We need 80 legs a year, four for each tabletop vacuum coater. The leg joins the machine's aluminium block to a rubber foot and stands on a dry laboratory bench.

Measured up from the table:
- The foot's seat is at 24 mm, in a dish 15 mm across. An M6 screw comes up through the foot and stands 10 mm above the seat.
- The block's underside is at 84 mm. It has an M6 thread, 12 mm deep, on the leg's axis.

That axis is 6 mm from two side walls of the block, and the leg must not stick out past either.

The machine weighs up to 55 kg. If it rocks, two legs carry it, 270 N each. An operator may push a valve with 60 N, and all of that can end up sideways on one foot, at table level. The fitter has hand tools only.

The leg has to fill the 60 mm between foot and block and take a sideways push. I turn it from 10 mm hexagon bar in 304 stainless: the bar's own flats take the spanner, so nothing needs milling. Over its corners the bar reaches 5.8 mm from the axis, just inside the 6 mm allowed.

The top is an M6 stud, 11 mm long, so it cannot bottom in the 12 mm thread. A relief at its root lets the hexagon's shoulder seat flat on the block. The lower end is tapped M6, 12 mm deep, for the 10 mm of screw.

The push bends the bar with 60 x 84 = 5 N m. Over a section modulus of 104 mm³ that is 48 MPa. Against tipping over the shoulder's edge, the stud pulls with about 5040/4.8 = 1050 N, or 66 MPa in its 4.5 mm neck. Weight adds little: 270 N is under 5 MPa even round the tapped hole.

The model, in FreeCAD:

```python
"""Leg. It stands upright, its lower end on z = 0: the foot's seat, 24 mm above the table."""

import math

import FreeCAD as App
import Part
from FreeCAD import Vector

PITCH, FINE_PITCH = {2: 0.4, 3: 0.5, 4: 0.7, 5: 0.8, 6: 1, 8: 1.25}, 1
CORE = {2: 1.6, 3: 2.5, 4: 3.3, 5: 4.2, 6: 5, 8: 6.8}
TAP_RUN_OUT = 3
LEG_AF = 10
LEG_L = 60
LEG_STUD, LEG_TAP = 11, 12
FLIP = App.Placement(Vector(0, 0, 0), App.Rotation(Vector(1, 0, 0), 180))


def section(*corners):
    """Half section of a round piece, from its corners as (diameter, z)."""
    points = [Vector(d / 2, 0, z) for d, z in corners]
    return Part.Face(Part.makePolygon(points + points[:1]))


def revolve(half):
    """The round piece of a half section."""
    return half.revolve(Vector(0, 0, 0), Vector(0, 0, 1), 360)


def tapped(d, depth):
    """A blind tapped hole down from z = 0."""
    floor = -depth - TAP_RUN_OUT * PITCH[d]
    return revolve(section((0, 0), (d, 0), (d, -depth), (CORE[d], -depth), (CORE[d], floor), (0, floor - 0.3 * CORE[d])))


def relief(d, pitch):
    """Diameter and width of the relief behind an outside thread."""
    return round(d - 1.5 * pitch, 1), round(2 * max(pitch, FINE_PITCH), 1)


def stud(d, shoulder, tip, pitch=None):
    """Corners of a threaded end, from the relief at its shoulder to its chamfered tip."""
    neck, width = relief(d, pitch or PITCH[d])
    way = math.copysign(1, tip - shoulder)
    return [(neck, shoulder), (neck, shoulder + way * width), (d, shoulder + way * width), (d, tip - way * (d - neck) / 2), (neck, tip)]


def hexagon(flats, length):
    """A length of hexagon bar up from z = 0, its corners chamfered at both ends."""
    over, drop = 1.2 * flats, 0.06 * flats
    radius = flats / 2 / math.cos(math.radians(30))
    points = [Vector(radius * math.cos(math.radians(60 * i)), radius * math.sin(math.radians(60 * i)), 0) for i in range(6)]
    bar = Part.Face(Part.makePolygon(points + points[:1])).extrude(Vector(0, 0, length))
    return bar.common(revolve(section((0, 0), (flats - 0.4, 0), (over, drop), (over, length - drop), (flats - 0.4, length), (0, length))))


def make_leg():
    leg = hexagon(LEG_AF, LEG_L)
    leg = leg.fuse(revolve(section((0, LEG_L), *stud(6, LEG_L, LEG_L + LEG_STUD), (0, LEG_L + LEG_STUD)))).removeSplitter()
    return leg.cut(tapped(6, LEG_TAP).transformed(FLIP.toMatrix()))


result = make_leg()
Part.show(result)
```
